The housing of a dry vane pump, 95 mm long, surrounds an iron rotor 103.8 mm across with seven vanes, turning anticlockwise seen from the front. The crescent is 0.1 mm high at the top, 16.1 mm at the bottom.

Angles run anticlockwise from the top round the bore's centre. Rear flange: M8 screws, radius 72 mm, 0°, 72°, 156°, 252°. Front cover: M6 screws, radius 69 mm, 53°, 141°, 233°, 323°. Both: 6 mm dowels, radius 69 mm, 63° and 216°. The cover passes suction at 115°, radius 61.5 mm, and exhaust at 296°, radius 74 mm. A G3/4 hose thread faces up, 40 mm left of the shaft, 88 mm above it and 30 mm from the rear. Its air leaves forward, 57 mm up.

Fan air flows lengthwise in a hood, 115 mm to each side of the shaft and 90 mm below. The hood's roof is an arch, outside 195 mm in radius and 110 mm above the shaft at its crown. Parts reach 145 °C; 3,000 a year.

The crescent gives a 120 mm bore, 8 mm below the shaft. Iron grows with the rotor and keeps the gaps. Sand casting forms the finned outside in one piece; bore, ports and end faces are machined, and the ends ground.

The wall round the bore is 15 mm thick, with 6 mm fins every 9° along the air stream. They are trimmed to the hood, and lower on the left to free the hose fitting.

Two curved galleries, 16 mm wide, run lengthwise beside the bore. A 50 mm cutter opens each into the bore by two slots 12 mm wide, leaving lands of 23 and 24 mm that carry the vanes across. Suction ends at 155°. The next vane is then at about 212°, so the cell is sealed round the bottom, where it is largest. A 3 mm deep lead begins the suction near 31°, so a growing cell fills early. The outlet opens at about 283°.

CAD program (CadQuery, mm):

```python
"""Cylinder. The origin is on the shaft's axis at the rear face; seen from the front, x is to the right, y up and z forward."""

import math
import cadquery as cq

INLET_DEPTH = 337
ARCH_R = 195
ARCH_TOP = 110
MOTOR_LENGTH = 283
BORE, CYLINDER_LENGTH, OFFSET = 120, 95, 8
FLANGE_T = 24
RING_R, FIN_R, FIN_T, FIN_PITCH, FIN_FILLET, LOBE_R, SAND_DRAFT = 75, 126, 6, 9, 2.5, 12.5, 1
FIN_SIDE, FIN_BELOW, FIN_ARCH_R = 109, 76, ARCH_R - 9  # the fins fill the hood's duct
GALLERY_R, GALLERY_W, GALLERY_WALL = 74, 16, 7
GALLERIES = [(93, 128), (273, 308)]  # degrees past the sealing line
PORT_CUTTER, PORT_W, PORT_PATH_R, PORT_INSET = 50, 12, 44, 24
SUCTION_PORT, EXHAUST_PORT, LEAD_PORT, LEAD_PATH_R = (95, 133), 305, (45, 95), 38
INLET_AT = (-40, 57)
INLET_TOP = 88
INLET_BOSS_D = 42
PASSAGE_D = 20
INLET_THREAD = 26.44
INLET_CORE = 24.5
INLET_THREAD_LENGTH = 16
INLET_HOLE_DEPTH = 34
CYLINDER_COUNTERBORE = 18
DOWEL_D = 6
DOWEL_HOLE = (DOWEL_D, 9, 5.8, 10)
SLIP_HOLE = (DOWEL_D + 0.03, 9, 5.8, 10)
END_SCREW_HOLE = (6, 15, 5, 18)
CYLINDER_DEPTH = MOTOR_LENGTH + FLANGE_T
INLET_Z = INLET_DEPTH - CYLINDER_DEPTH


def about_bore(radius, angle):
    """A place round the bore's centre, so many degrees past the sealing line in the direction of rotation."""
    return -radius * math.sin(math.radians(angle)), radius * math.cos(math.radians(angle)) - OFFSET


BORE_AT = (0, -OFFSET)
CYLINDER_SCREWS = [about_bore(72, a) for a in (0, 72, 156, 252)]
END_SCREWS = [about_bore(69, a) for a in (53, 141, 233, 323)]
DOWELS = [about_bore(69, a) for a in (63, 216)]  # at both ends of the cylinder; not opposite, so that each piece fits one way only


def drilled(d, depth, core=None, core_depth=None):
    """A blind hole down from z = 0 with its drill point; if tapped, the thread and the core hole under it."""
    core, core_depth = core or d, core_depth or depth
    core_hole = (
        cq.Workplane("XZ")
        .polyline([(0, 0), (0, -core_depth - core / 2 * math.tan(math.radians(20))), (core / 2, -core_depth), (core / 2, 0)])
        .close()
        .revolve(360, (0, 0, 0), (0, 1, 0))
    )
    return cq.Workplane("XY").circle(d / 2).extrude(-depth).union(core_hole)


def arc_slot(radius, angles, width, z=0):
    """A curved slot round the bore's centre."""
    start, end = angles
    middle = (start + end) / 2
    inner, outer = radius - width / 2, radius + width / 2
    return (
        cq.Workplane("XY", origin=(0, 0, z))
        .moveTo(*about_bore(outer, start))
        .threePointArc(about_bore(outer, middle), about_bore(outer, end))
        .tangentArcPoint(about_bore(inner, end), relative=False)
        .threePointArc(about_bore(inner, middle), about_bore(inner, start))
        .tangentArcPoint(about_bore(outer, start), relative=False)
        .close()
    )


def fin_tip(angle):
    """How far from the bore's centre a fin ends."""
    way_x, way_y = math.cos(math.radians(angle)), math.sin(math.radians(angle))
    centre = ARCH_TOP - ARCH_R + OFFSET
    arch = centre * way_y + math.sqrt(FIN_ARCH_R**2 - (centre * way_x) ** 2)
    above = INLET_TOP + OFFSET - 1 if angle > 95 else FIN_R  # room for the hose fitting
    return 1 / max(1 / min(FIN_R, arch), abs(way_x) / FIN_SIDE, way_y / above, -way_y / FIN_BELOW)


def finned_outline():
    """The cylinder's section, with the inlet's boss; the channels between its fins run on through the rear flange."""
    plate = cq.Workplane("XY").pushPoints([BORE_AT]).circle(RING_R).extrude(-1)
    for angle in range(0, 360, FIN_PITCH):
        tip = fin_tip(angle)
        if tip > RING_R + 2 * FIN_T:
            fin = cq.Workplane("XY").center(tip / 2, 0).slot2D(tip, FIN_T).extrude(-1)
            plate = plate.union(fin.rotate((0, 0, 0), (0, 0, 1), angle).translate((*BORE_AT, 0)))
    for angles in GALLERIES:
        plate = plate.union(arc_slot(GALLERY_R, angles, GALLERY_W + 2 * GALLERY_WALL).extrude(-1))
    plate = plate.union(cq.Workplane("XY").pushPoints(CYLINDER_SCREWS).circle(LOBE_R).extrude(-1))
    plate = plate.union(cq.Workplane("XY").pushPoints([INLET_AT]).circle(PASSAGE_D / 2 + GALLERY_WALL).extrude(-1))
    return plate.faces(">Z").wires().toPending().offset2D(FIN_FILLET).offset2D(-FIN_FILLET).val()


def cylinder_casting():
    """The finned outside, drafted both ways from the plane of the inlet."""
    outline = finned_outline()
    upper = cq.Workplane("XY").add(outline).toPending().extrude(CYLINDER_LENGTH - INLET_Z, taper=SAND_DRAFT)
    lower = cq.Workplane("XY").add(outline).toPending().extrude(-INLET_Z, taper=SAND_DRAFT)
    boss = cq.Workplane("XZ", origin=(INLET_AT[0], INLET_TOP, INLET_Z)).circle(INLET_BOSS_D / 2).extrude(54)
    return upper.union(lower).translate((0, 0, INLET_Z)).union(boss)


cylinder = cylinder_casting()
cylinder = cylinder.cut(cq.Workplane("XY").pushPoints([BORE_AT]).circle(BORE / 2).extrude(CYLINDER_LENGTH))
for angles in GALLERIES:
    cylinder = cylinder.cut(arc_slot(GALLERY_R, angles, GALLERY_W).extrude(CYLINDER_LENGTH))

for z in (PORT_INSET, CYLINDER_LENGTH - PORT_INSET - PORT_W):  # ports, with lands for the vanes
    cylinder = cylinder.cut(arc_slot(PORT_PATH_R, SUCTION_PORT, PORT_CUTTER, z).extrude(PORT_W))
    cylinder = cylinder.cut(arc_slot(LEAD_PATH_R, LEAD_PORT, PORT_CUTTER, z).extrude(PORT_W))  # a shallow lead fills each cell as soon as it grows
    cylinder = cylinder.cut(
        cq.Workplane("XY", origin=(0, 0, z))
        .pushPoints([about_bore(PORT_PATH_R, EXHAUST_PORT)])
        .circle(PORT_CUTTER / 2)
        .extrude(PORT_W)
    )

cylinder = cylinder.cut(
    drilled(INLET_THREAD, INLET_THREAD_LENGTH, INLET_CORE, INLET_HOLE_DEPTH)
    .rotate((0, 0, 0), (1, 0, 0), -90)
    .translate((INLET_AT[0], INLET_TOP, INLET_Z))
)
cylinder = cylinder.cut(drilled(PASSAGE_D, CYLINDER_LENGTH - INLET_Z).translate((*INLET_AT, CYLINDER_LENGTH)))
cylinder = (
    cylinder.copyWorkplane(cq.Workplane("XY", origin=(0, 0, CYLINDER_LENGTH)))
    .pushPoints(CYLINDER_SCREWS)
    .cboreHole(9, 14, CYLINDER_COUNTERBORE)
)
for at in END_SCREWS:
    cylinder = cylinder.cut(drilled(*END_SCREW_HOLE).translate((*at, CYLINDER_LENGTH)))
for at in DOWELS:
    cylinder = cylinder.cut(drilled(*DOWEL_HOLE).translate((*at, CYLINDER_LENGTH)))
    cylinder = cylinder.cut(drilled(*SLIP_HOLE).rotate((0, 0, 0), (1, 0, 0), 180).translate((*at, 0)))

result = cylinder
```
